- Top hatch of a pool robot, over its filter basket; opens 100° by hand.
- x from centre, y aft of mid-length, z from the ground.
- Surrounding skin: on the centre line z 246 at y 10, z 226 at y 160; about 11 mm lower at x ±160. Opening about 350 mm wide, y 0 to 170, but within x ±41 it starts at y 11; a hand hold lies behind it.
- Hinge: 4 mm pins at y 186, z 208.5, turning in shell blocks 15 mm wide at x ±91, rounded 5.3 above and behind the pin; their rear faces run on down, at y 191.3, to the hand hold's floor at z 192.
- Catch: nose 10 mm wide, underside z 224.4, tip at y 13.9, engaging 2.5 mm.
- Lifters: 3 N each at x ±60, y 7.5.
- Basket lid: flat top at z 212.5, y 38 to 138; must not rise more than 0.5 mm.
- With the pumps on, the water below is 1.8 kPa under that above.
- Visible; sun and chlorine. 100,000 a year.

The water load is the large one: 1.8 kPa on some 0.055 m² is about 100 N, pressing the flap down. A 2.8 mm ABS skin follows the robot's curve, and four ribs run along beneath it. Their lower edges pass 0.1 to 0.2 mm above the basket lid, so they keep the basket down and rest on it when the skin bends. With the pumps off, the lifters raise the flap until the catch holds it, 0.5 mm at the front and 0.36 mm at y 60. So the gap is smallest there: with 0.1 mm the lid can rise 0.46 mm, while 0.45 mm would let it rise 0.8 mm, which is 0.3 mm too much.

The ribs lead into four cheeks, about 4.4 mm thick, which straddle the two hinge blocks with about 0.3 mm at each side. The pins are a press fit here, in 3.95 mm holes, and turn in the shell. A pad between each pair of cheeks meets the block at 100° and stops the swing.

In front hangs a keeper 24 mm wide and 2.7 mm thick at its sill, with a 15 mm window for the catch. The sill lies 0.5 mm under the nose. The window's slide forms the whole front face, which therefore needs no draft and stands upright at y 11.4, so that the nose engages the full 2.5 mm. With draft the face would lie 0.3 mm further back at the sill and leave only 2.2 mm; moved forward to make up for that, it would stand out past the skin's edge at y 11.25. The tail carries a spoiler over the hand hold.

The cavity forms only the visible skin, which is then painted. Slides form the pin holes, and the window with the keeper's front face. Paint wouldn't hide the sink marks that ribs of 2.5 mm and solid cheeks of 4.5 mm would leave in a skin of 2.8 and 3.3 mm. So the ribs are 1.3 to 1.7 mm thick at the skin, and each cheek has a slot 1.4 mm wide, cored up its middle from below. That leaves sides of 1.5 mm and end walls of 2 mm at the skin; the front wall takes the rib's load. The slides' pins pass through the cores of the slots, and each cheek grips its hinge pin over 2.7 mm.

The same slide that forms the keeper's face thins its root to a neck of 1.6 mm. A tug of 100 N at the sill's front edge, 2.1 mm off the neck's middle, stresses the neck to about 25 MPa, and ABS bears about 40. But the model still has sharp corners where the neck meets the skin, and they can double the stress there. Before the mould is made, they need a radius of 0.5 mm, which keeps it to about 35 MPa. A stop pad as deep as the hinge block would thicken the 3.3 mm skin to as much as 5.5 mm and leave a mark too, so each is only a rib 2 mm thick, whose rear edge meets the block. It ends 1.2 mm short of the cheeks, which leaves the mould sound steel between them.

CAD program (build123d, mm):

```python
"""Flap."""

import functools
import math
from build123d import *

SIDES = (1, -1)  # left, right
DRAFT, LEAST_DRAFT = math.tan(math.radians(0.7)), math.tan(math.radians(0.55))
SHELL = 2.8
ROOT_R = 0.75
PIN_TIGHT = 0.05
CROWN = [(-230, 209, 185, 24), (-200, 221.5, 199, 23), (-170, 232.5, 213.5, 21), (-140, 237, 225, 19), (-110, 240, 229.5, 18), (-80, 243, 232.5, 18), (-50, 245, 234.5, 18), (-20, 246, 235.5, 18),
         (10, 246, 235.5, 18), (40, 244.5, 233.5, 18), (70, 241.5, 230.5, 18), (100, 237, 226, 19), (130, 231.5, 220.5, 21), (160, 226, 214.5, 24), (190, 221.5, 209, 27), (220, 218.5, 204.5, 30)]
FLANK_LEAN, TAIL_LEAN, TAIL_CREASE = 0.167, 0.17, (165, 0.025)  # above the crease the stern leans so much more
SEAM_FRONT = [(0, -150, 236.5), (90, -142, 233), (148, -128, 227), (173, -100, 222)]
SEAM_DIP = (179, 69, 185)
SEAM_REAR = [(176, 124, 205), (160, 149, 212), (115, 164, 220), (0, 170, 224.5)]
SPLIT = [(200, -2), (48, 1), (41, 11)]  # between the flap and the deck, the fixed cover in front of it
CATCH_Z = 221
NOSE_Z = 3.4
SILL_GAP = 0.5
HINGE_X = 91
HINGE_Y = 186
HINGE_Z = 208.5
HINGE_PIN = 4
HINGE_SEAT = 15
CHEEK = 4.4
BASKET_Z = (52, 198)
LID_TOP_Z = BASKET_Z[1] + 14.5


def polar(r, degrees):
    return r * math.cos(math.radians(degrees)), r * math.sin(math.radians(degrees))


def outline(points, radii=0, z=0, plane=Plane.XY):
    """A closed polygon with rounded corners, at height z above a plane."""
    corners = [plane.from_local_coords((u, v, z)) for u, v in points]
    radii = radii if isinstance(radii, (tuple, list)) else [radii] * len(corners)
    turns = []
    for k, (p, r) in enumerate(zip(corners, radii)):
        a, b = (corners[k - 1] - p).normalized(), (corners[(k + 1) % len(corners)] - p).normalized()
        half = math.radians(a.get_angle(b)) / 2
        turns.append((p + a * (r / math.tan(half)), p + (a + b).normalized() * (r / math.sin(half) - r), p + b * (r / math.tan(half))) if r else (p,))
    edges = []
    for turn, following in zip(turns, turns[1:] + turns[:1]):
        edges += [Edge.make_three_point_arc(*turn)] if len(turn) > 1 else []
        edges.append(Edge.make_line(turn[-1], following[0]))
    return Wire(edges)


def inset(points, by):
    """The polygon with each side moved inward."""
    corners = [Vector(p) for p in points]
    sense = math.copysign(1, sum(a.cross(b).Z for a, b in zip(corners, corners[1:] + corners[:1])))
    normals = [Vector(0, 0, sense).cross((b - a).normalized()) for a, b in zip(corners, corners[1:] + corners[:1])]
    return [tuple(p + (m + n) * (by / (1 + m.dot(n))))[:2] for p, m, n in zip(corners, normals[-1:] + normals, normals)]


def rectangle(x0, x1, y0, y1):
    return [(x0, y0), (x1, y0), (x1, y1), (x0, y1)]


def stepped(points, radii, levels, plane=Plane.XY):
    """A ruled loft of one outline through levels of (height, inset)."""
    radii = radii if isinstance(radii, (tuple, list)) else [radii] * len(points)
    return Solid.make_loft([outline(inset(points, by), [r and max(r - by, 0.3) for r in radii], z, plane) for z, by in levels], ruled=True)


def drafted(points, z0, z1, radii=0, by=0, slope=DRAFT, plane=Plane.XY):
    """A prism that narrows from z0 toward z1."""
    return stepped(points, radii, [(z0, by), (z1, by + abs(z1 - z0) * slope)], plane)


def prism(points, z0, z1, radii=0, plane=Plane.XY):
    return Solid.extrude(Face(outline(points, radii, z0, plane)), plane.z_dir * (z1 - z0))


def slab(x0, x1, y0, y1, z0, z1):
    return Solid.make_box(abs(x1 - x0), abs(y1 - y0), abs(z1 - z0), Plane((min(x0, x1), min(y0, y1), min(z0, z1))))


def post(at, d, z0, z1, slope=DRAFT, plane=Plane.XY):
    """A round boss or core pin, d across at z0, that narrows toward z1."""
    start = Plane(plane.from_local_coords((*at, z0)), x_dir=plane.x_dir, z_dir=plane.z_dir * math.copysign(1, z1 - z0))
    return Solid.make_cone(d / 2, d / 2 - abs(z1 - z0) * slope, abs(z1 - z0), start) if slope else Solid.make_cylinder(d / 2, abs(z1 - z0), start)


def hole(at, d, z0, z1, plane=Plane.XY):
    return post(at, d, z0, z1, 0, plane)


def cut(*solids):
    add(list(solids), mode=Mode.SUBTRACT)


def clip(solid):
    add(solid, mode=Mode.INTERSECT)


def corners(solid, where, inside=True):
    """The sharp inside or outside edges of a solid, in the places named."""
    first, found = {}, []
    for face in solid.faces():
        for edge in face.edges():
            if (other := first.setdefault(edge, face)) is not face and edge.length > 1e-4 and where(at := edge @ 0.5):
                a, b = face.normal_at(at), other.normal_at(at)
                if a.get_angle(b) > 45 and (a.cross(b).dot(edge % 0.5) < 0) == inside:
                    found.append(edge)
    return found


def blend(part, radius, where=lambda at: True):
    """Rounds inside corners of the piece that is being built."""
    fillet(corners(part.part, where), radius)


def both(*solids):
    """Features of the left side, with their twins on the right."""
    return [*solids, *(s.mirror(Plane.YZ) for s in solids)]


def flank(z):
    return 185 - (z - 150) * FLANK_LEAN


def tail(z):
    return 216 - (z - 112) * TAIL_LEAN - max(z - TAIL_CREASE[0], 0) * TAIL_CREASE[1]


def bowed(z, half, tip, far, corner, bow, flare=0):
    """A plan with straight sides and one bowed end."""
    way = math.copysign(1, tip - far)
    swing = math.degrees(math.asin((half - corner) / (bow - corner)))
    cy = tip - way * (bow - (bow - corner) * math.cos(math.radians(swing)))
    p = lambda s, a: Vector(s * (half - corner + polar(corner, a)[1]), cy + way * polar(corner, a)[0], z)
    arc, line, mid = Edge.make_three_point_arc, Edge.make_line, (90 + swing) / 2
    return Wire([line((half + flare, far, z), p(1, 90)), arc(p(1, 90), p(1, mid), p(1, swing)), arc(p(1, swing), (0, tip, z), p(-1, swing)),
                 arc(p(-1, swing), p(-1, mid), p(-1, 90)), line(p(-1, 90), (-half - flare, far, z)), line((-half - flare, far, z), (half + flare, far, z))])


@functools.cache
def crown(off):
    """The doubly curved top with its rounded shoulders."""
    sections, foot = [], 19
    for y, top, edge, r in CROWN:
        big = 160**2 / (2 * (top - edge)) + (top - edge) / 2
        cx = 155
        for _ in range(6):
            cz = top - big + math.sqrt((big - r) ** 2 - cx**2)
            cx = flank(cz + polar(r, foot)[1]) - polar(r, foot)[0] - 0.4
        start = 90 - math.degrees(math.asin(cx / (big - r)))
        p = lambda s, a: Vector(s * (cx + polar(r - off, a)[0]), y, cz + polar(r - off, a)[1])
        low = lambda s: p(s, foot) + Vector(s * math.tan(math.radians(foot)), 0, -1) * (p(s, foot).Z - 90)
        arc, line, mid = Edge.make_three_point_arc, Edge.make_line, (start + foot) / 2
        sections.append(Wire([line(low(1), p(1, foot)), arc(p(1, foot), p(1, mid), p(1, start)), arc(p(1, start), (0, y, top - off), p(-1, start)),
                              arc(p(-1, start), p(-1, mid), p(-1, foot)), line(p(-1, foot), low(-1)), line(low(-1), low(1))]))
    return Solid.make_loft(sections)


@functools.cache
def walls(off):
    """Flanks and stern, flared over the tracks."""
    levels = [(100, 191.5), (145, 190.5), (149, 186.5), *[(z, flank(z)) for z in (156, TAIL_CREASE[0], 260)]]
    return Solid.make_loft([bowed(z - 0.6 * off, half - off * (0.95 if z > 150 else 1), tail(z) - off * 0.9, -225, 44 - off, 1700) for z, half in levels], ruled=True)


@functools.cache
def hull(off):
    return walls(off).intersect(crown(off)).solid()


@functools.cache
def hatch(lift=0.0):
    """The funnel whose wall is the seam round deck and flap."""
    apex, rim_z = Vector(0, 20, 100), 270
    p = lambda q, s=1: (Vector(s * q[0], q[1], q[2]) - apex) * ((rim_z - apex.Z) / (q[2] - apex.Z))
    front = [p(q, -1) for q in SEAM_FRONT[:0:-1]] + [p(q) for q in SEAM_FRONT]
    rear = [p(q) for q in SEAM_REAR] + [p(q, -1) for q in SEAM_REAR[-2::-1]]
    left, right = (p(SEAM_DIP, s) for s in SIDES)
    ways = lambda a, b, c, d: [(b - a).normalized(), (d - c).normalized()]
    rim = Wire([Edge.make_spline(front, ways(right, front[0], front[-1], left), scale=False), Edge.make_line(front[-1], left), Edge.make_line(left, rear[0]),
                Edge.make_spline(rear, ways(left, rear[0], rear[-1], right), scale=False), Edge.make_line(rear[-1], right), Edge.make_line(right, front[0])])
    return Solid.make_loft([rim.scale(0.3, about=(0, 0, 0)), rim], ruled=True).translate(apex + Vector(0, 0, lift))


def split_side(end, gap=0.25):
    """All that lies before (-1) or behind (1) the seam between deck and flap."""
    return prism(inset([(-x, y) for x, y in SPLIT] + SPLIT[::-1] + [(200, end * 240), (-200, end * 240)], gap), 150, 270)


def tail_plan(gap):
    return prism(inset([(-117, 156), (117, 156), (104.5, 178), (104.5, 235), (-104.5, 235), (-104.5, 178)], gap), 204, 240)


CHEEKS = [HINGE_X + s * (HINGE_SEAT / 2 + 0.25 + CHEEK / 2) for s in SIDES]


def under_skin(*solids, off=SHELL / 2):
    """Bosses and ribs that hang from the top, cut off half way through its wall; or their holes, which end at the wall."""
    return [s.intersect(crown(off)).solid() for s in solids]


@functools.cache
def ducktail(off):
    """The spoiler on the flap's tail: y, height in the middle, height at x = 120."""
    rows = [(158, 227, 220.6), (174, 225, 217.6), (190, 226, 215.2), (206, 227.5, 213.5)]
    rows = [(y, top - off * k, edge - off * k) for (y, top, edge), k in zip(rows, (1.3, 1, 1, 1))]
    return Solid.make_loft([Wire([Edge.make_three_point_arc((120, y, edge), (0, y, top), (-120, y, edge)),
                                  *Wire.make_polygon([(-120, y, edge), (-120, y, 195), (120, y, 195), (120, y, edge)], close=False).edges()]) for y, top, edge in rows])


def keeper_window():
    return slab(-7.5, 7.5, 5, 16, CATCH_Z + NOSE_Z - SILL_GAP, CATCH_Z + 9.5)


@functools.cache
def make_flap():
    with BuildPart() as part:
        add(hull(0))
        clip(hatch(0.5))
        clip(split_side(1))
        cut(hull(SHELL), tail_plan(2).intersect(slab(-130, 130, 163, 240, 200, 240)).solid())
        spoiler = ducktail(0).cut(ducktail(3.3)).intersect(tail_plan(0.8)).solid()
        add(spoiler.intersect(walls(-0.3)).solid().cut(slab(-130, 130, 150, 160.5, 200, 240)))
        # two cheeks straddle each hinge seat, with the stop pad between them; a lip closes the gap over the stern grip
        cheek = [(161, HINGE_Z + 2.7), (167, HINGE_Z + 2.7), (169.5, HINGE_Z - 2.5), (178, HINGE_Z - 2.5), (HINGE_Y - 2, HINGE_Z - 5.4), (HINGE_Y + 5.6, HINGE_Z - 5.4), (HINGE_Y + 6.2, 232), (160.7, 232)]
        cheeks = [prism(cheek, x - 3, x + 3, (0, 0, 2, 0, 4, 5, 0, 0), Plane.YZ).intersect(drafted(rectangle(x - CHEEK / 2, x + CHEEK / 2, 150, 200), 232, 200, by=-0.18, slope=LEAST_DRAFT)).solid() for x in CHEEKS]
        pad = slab(HINGE_X - 6.5, HINGE_X + 6.5, HINGE_Y + 6.2, HINGE_Y + 8.2, HINGE_Z + 6.83, 232)  # thin, against sink marks; open, its corner meets the seat 9.3 under the pin
        add([s.intersect(ducktail(1.5)).solid() for s in both(*cheeks, pad) + [slab(-100, 100, 171, 173.4, 200, 240).cut(crown(3.8))]])
        # the keeper; four ribs that lead the cheeks' load forward and keep the basket on its gasket
        face = prism([(11.4, 219), (15, 219), (15, 251), (12.7, 251), (12.7, 236), (11.4, 233)], -13, 13, 0, Plane.YZ)  # the window's slide forms it: upright, with a thin neck at the skin
        keeper = drafted(rectangle(-12, 12, 11, 14.4), 250, CATCH_Z - 1).intersect(face).solid()
        rib = prism([(60, LID_TOP_Z + 0.1), (139, LID_TOP_Z + 0.2), (143, HINGE_Z + 2.7), (163, HINGE_Z + 2.7), (163, 250), (40, 250)], 0, 120, 0, Plane.YZ)
        add(under_skin(keeper, *both(*[drafted(rectangle(x - 0.95, x + 0.95, 30, 170), 250, 205, slope=LEAST_DRAFT).intersect(rib).solid() for x in CHEEKS])))
        blend(part, ROOT_R, lambda at: 20 < at.Y < 150)
        # slots up the middle of the cheeks, as far as the skin, keep sink marks away
        slots = [drafted(rectangle(x - 0.85, x + 0.85, 162.8, 190), HINGE_Z - 6, 222, slope=LEAST_DRAFT).intersect(ducktail(3.3)).solid() for x in CHEEKS]
        cut(keeper_window(), *both(hole((HINGE_Y, HINGE_Z), HINGE_PIN - PIN_TIGHT, HINGE_X - 14, HINGE_X + 14, Plane.YZ), *slots))
    return part.part


result = make_flap()
```
